A micro servo's case needs its base closed, from z 0 to the joint at z 6. x runs from the output axis toward the motor.

The case above is 27.7×13.2 at the joint, from x -6.9. Inside, its side walls stand at y ±5.51, and guide ribs on them begin at x 7.45. The motor, 12 round and 10 over its flats at x 13.7, ends at z 2.2; its 4 mm rear bush reaches z 1.6 and its tags z 1.2.

Four 1.4×22 screws with heads 2.7 across and 1.15 high go up at x -5.1 and 19, y ±4.8. Their blind holes start at z 19 and end at z 23.5 or higher. At the -x end a rubber grommet enters from the joint: neck 4.9 wide there, 3.1 high, narrowing 5° a side, to be squeezed 0.15 all round, flanges 1.15 apart.

Behind the base 3 mm is free. Damp hull, up to 50 °C. 200,000 a year.

This is a shallow ABS tray, moulded with 0.5° of draft from the joint down and a floor 1 mm thick, which clears the motor's tags by 0.2 mm.

The screws set the corners. Recesses 0.9 mm deep bring their tips to z 22.9, so 3.9 mm enters the blind holes and at least 0.6 mm stays free below their ends. The heads then stand 0.25 mm proud, which the room behind allows. The floor steps up over each recess to keep its thickness.

Four lips, 1.1 mm square and 0.8 mm high, rise inside the case walls with 0.05 mm of play. Two of them also meet the guide ribs. A pad ends 0.2 mm behind the motor's rear bush, so the motor can't back out.

The grommet's notch is 4.6 mm wide and 2.8 mm high. It is open at the joint, so the cover closes over a grommet that is already on the lead. Its sloping sides squeeze the rubber as it goes home.

CAD program (CadQuery, mm):

```python
"""Bottom cover."""

import math
import cadquery as cq

CASE_W = 13
CASE_X0, CASE_X1 = -6.8, 20.7
CASE_L, CASE_MID = CASE_X1 - CASE_X0, (CASE_X0 + CASE_X1) / 2
Z_SEAM, Z_DECK = 6, 19
CASE_R, COVER_R = 0.8, 0.5
EDGE_R, SEAM_CHAMFER = 0.2, 0.1
INSIDE_R = 0.3
DRAFT = 0.5
WALL = 1
LEAD_IN = 0.3
FIT = 0.05  # each side of a lip or pocket
SCREW_INSET = 1.7
POST_R = 1.75
SCREW_HOLE_D = 1.5
SCREWS = [(x, side * (CASE_W / 2 - SCREW_INSET)) for x in (CASE_X0 + SCREW_INSET, CASE_X1 - SCREW_INSET) for side in (-1, 1)]
RECESS_L, RECESS_W, RECESS_DEPTH, RECESS_R = 3.1, 3.4, 0.9, 1
Z_FLOOR = 18.2
DECK_T = 1
Z_UNDER = Z_FLOOR - DECK_T
LIP_H = 0.8
CASE_WALL, GUIDE_X, BASE_LIP_X = 1.1, 8, -1.2
RIB_T = 1.1
NOTCH_W, NOTCH_H, NOTCH_TAPER = 4.6, 2.8, 5
MOTOR_X = 13.7
END_PLAY = 0.2
MOTOR_D = 12
MOTOR_FLATS = 10
MOTOR_L = 15
Z_MOTOR = Z_UNDER
MOTOR_BUSH_D = 4
MOTOR_REAR_H = 0.6


def lean(z):
    """How far the drafted walls stand inside their size at the deck."""
    return (z - Z_DECK if z >= Z_SEAM else 2 * Z_SEAM - z - Z_DECK) * math.tan(math.radians(DRAFT))


def case_plan(z, radius, inset=0):
    """The outline of the case at height z."""
    inset += lean(z)
    plan = cq.Sketch().rect(CASE_L - 2 * inset, CASE_W - 2 * inset).vertices().fillet(radius - lean(z))
    return cq.Workplane(origin=(CASE_MID, 0, z)).placeSketch(plan)


def room(mouth_z, end_z):
    """The drafted room inside the walls, open at mouth_z, between four screw posts that fill the corners."""
    depth = mouth_z - end_z
    posts = (
        cq.Workplane(origin=(0, 0, end_z))
        .pushPoints(SCREWS)
        .circle(POST_R + depth * math.tan(math.radians(DRAFT)))
        .extrude(depth, taper=DRAFT)
    )
    return (
        case_plan(mouth_z, COVER_R, CASE_WALL)
        .extrude(-depth, taper=DRAFT)
        .faces("<Z")
        .edges()
        .fillet(INSIDE_R)
        .cut(posts)
    )


def motor_pocket(mouth_z, end_z):
    """The room round the motor's can. It trims the two posts beside it, whose screw holes open into it as channels."""
    depth = mouth_z - end_z
    slack = depth * math.tan(math.radians(DRAFT))
    flats = cq.Workplane(origin=(MOTOR_X, 0, end_z)).box(
        MOTOR_D, MOTOR_FLATS + WALL / 2, depth, centered=(False, True, False)
    )
    pocket = (
        cq.Workplane(origin=(MOTOR_X, 0, mouth_z))
        .circle(MOTOR_D / 2 + FIT + slack)
        .extrude(-depth, taper=DRAFT)
        .intersect(flats)
    )
    for x, y in SCREWS[2:]:
        width = SCREW_HOLE_D + FIT + 2 * slack
        channel = (
            cq.Workplane(origin=((x + MOTOR_X) / 2, y / 2, mouth_z))
            .slot2D(math.hypot(x - MOTOR_X, y) + width, width, math.degrees(math.atan2(y, x - MOTOR_X)))
            .extrude(-depth, taper=DRAFT)
        )
        pocket = pocket.union(channel)
    return pocket


def corner_blocks(grow=0):
    """The screw recesses at the corners of the case, or the steps that stand over them."""
    return (
        cq.Workplane()
        .pushPoints(corners)
        .rect(2 * (RECESS_L + grow), 2 * (RECESS_W + grow))
        .extrude(RECESS_DEPTH + grow)
        .edges("|Z")
        .fillet(RECESS_R + grow)
    )


lip_y = CASE_W / 2 - CASE_WALL - lean(Z_SEAM) - FIT
lip_xs = (BASE_LIP_X, GUIDE_X - FIT - RIB_T)
corners = [(CASE_MID + sx * CASE_L / 2, sy * CASE_W / 2) for sx in (-1, 1) for sy in (-1, 1)]

cover = (
    case_plan(Z_SEAM, CASE_R)
    .extrude(-Z_SEAM, taper=DRAFT)
    .faces("<Z")
    .edges()
    .fillet(EDGE_R)
    .faces(">Z")
    .edges()
    .chamfer(SEAM_CHAMFER)
)

# Room, stepped over the screw recesses
inside = room(Z_SEAM, WALL).cut(corner_blocks(WALL))
pocket = motor_pocket(Z_SEAM, RECESS_DEPTH + WALL)
cover = cover.cut(inside.union(pocket))

# Wall ribs that rise as lips inside the middle case, against its guide ribs
ribs = (
    cq.Workplane(origin=(0, 0, WALL))
    .pushPoints([(x, side * (lip_y - RIB_T / 4)) for x in lip_xs for side in (-1, 1)])
    .rect(RIB_T + 2 * FIT, 1.5 * RIB_T + 2 * FIT)
    .extrude(Z_SEAM - WALL, taper=DRAFT)
)
lips = (
    cq.Workplane(origin=(0, 0, Z_SEAM))
    .pushPoints([(x, side * (lip_y - RIB_T / 2)) for x in lip_xs for side in (-1, 1)])
    .rect(RIB_T, RIB_T)
    .extrude(LIP_H)
    .faces(">Z")
    .edges()
    .chamfer(LEAD_IN)
)
cover = cover.union(ribs).union(lips)

# Pad behind the motor
pad = (
    cq.Workplane(origin=(MOTOR_X, 0, WALL))
    .circle(MOTOR_BUSH_D / 2)
    .extrude(Z_MOTOR - MOTOR_L - MOTOR_REAR_H - END_PLAY - WALL)
)
cover = cover.union(pad)

# Corner recesses, screw holes and the notch for the grommet
screw_holes = cq.Workplane().pushPoints(SCREWS).circle(SCREW_HOLE_D / 2).extrude(Z_SEAM, taper=-DRAFT)
notch_foot = NOTCH_W / 2 - NOTCH_H * math.tan(math.radians(NOTCH_TAPER))
notch = (
    cq.Workplane("YZ", origin=(CASE_X0, 0, Z_SEAM))
    .polyline([(-NOTCH_W / 2, 0), (-notch_foot, -NOTCH_H), (notch_foot, -NOTCH_H), (NOTCH_W / 2, 0)])
    .close()
    .extrude(1.5 * WALL, both=True)
)
cover = cover.cut(corner_blocks()).cut(screw_holes).cut(notch)

result = cover
```
